- Holds one end of a plotter's toothed drive belt flat against a plate.
- Belt: 5 mm wide, 2 mm pitch, 1.4 mm thick in all, of which the back is 0.65 mm. Its back lies on the plate and its teeth face this part.
- Datum: the centre of the plate's window, on the belt's centreline. M3 threads in the plate at 16 mm along the belt, 7 mm to each side.
- Room along the belt: from 8 mm, where the belt leaves its guide, to 23 mm, where a screw sits.
- Room above the plate: 7.5 mm, screw heads included.
- Pull: 55 N when the motor stalls. The belt must be easy to release and set again, tooth by tooth.
- The plate must limit how far the belt is squeezed.
- Quantity: 4,000 a year, two in each machine.

A flat clamp would hold 55 N by friction alone, so I let the belt's own teeth carry it. The block is 12 mm long and has seven cross grooves at 2 mm pitch, the outer two cut by its ends. That leaves six teeth, with about 9 N on each.

Between the teeth and the plate lies a channel 5.4 mm wide and 0.55 mm deep. The belt's back is 0.65 mm, so it is squeezed by 0.1 mm and no more, because the block seats on the plate at both sides.

It is 24 mm wide, with 3.4 mm holes 14 mm apart, and 5 mm thick. A low M3 button head brings that to 6.65 mm, inside the 7.5 mm.

It is sawn from 6061-T6 flat bar. The grooves are 1.5 mm wide with round floors, so a ball cutter makes them. It is tumbled and left bare.

CAD program (CadQuery, mm):

```python
"""Belt anchor. Seats on the plate; the six teeth in its channel mesh with the belt and squeeze its back by 0.1.

The origin lies on the plate's face, 16 along the belt from the centre of the plate's window; X runs along the belt, Z away from the plate.
"""

import cadquery as cq


def grid(xs, ys):
    return [(x, y) for y in ys for x in xs]


def both(size, middle=0):
    return middle - size, middle + size


CLEAR = {3: 3.4, 4: 4.5, 5: 5.5}  # ISO 273 clearance holes
BELT_W = 5
BELT_T = 1.4
BELT_PITCH = 2
BELT_WAY = BELT_W + 0.4
ANCHOR_W = 12
ANCHOR_L = 24
ANCHOR_T = 5
ANCHOR_HOLES, ANCHOR_GAP, GROOVE_W = grid([0], both(7)), 0.55, 1.5
GROOVES = ANCHOR_W // BELT_PITCH + 1
UP = (True, True, False)

groove = (
    cq.Workplane("XY")
    .slot2D(BELT_WAY + GROOVE_W, GROOVE_W, 90)
    .extrude(BELT_T)
    .faces(">Z")
    .edges()
    .fillet(0.7)
)
grooves = (
    cq.Workplane("XY")
    .rarray(BELT_PITCH, 1, GROOVES, 1)
    .eachpoint(lambda loc: groove.val().moved(loc))
)
anchor = (
    cq.Workplane("XY")
    .box(ANCHOR_W, ANCHOR_L, ANCHOR_T, centered=UP)
    .cut(cq.Workplane("XY").box(ANCHOR_W, BELT_WAY, ANCHOR_GAP, centered=UP))
    .cut(grooves)
    .faces(">Z")
    .workplane(origin=(0, 0, ANCHOR_T))
    .pushPoints(ANCHOR_HOLES)
    .hole(CLEAR[3])
)

result = anchor
```
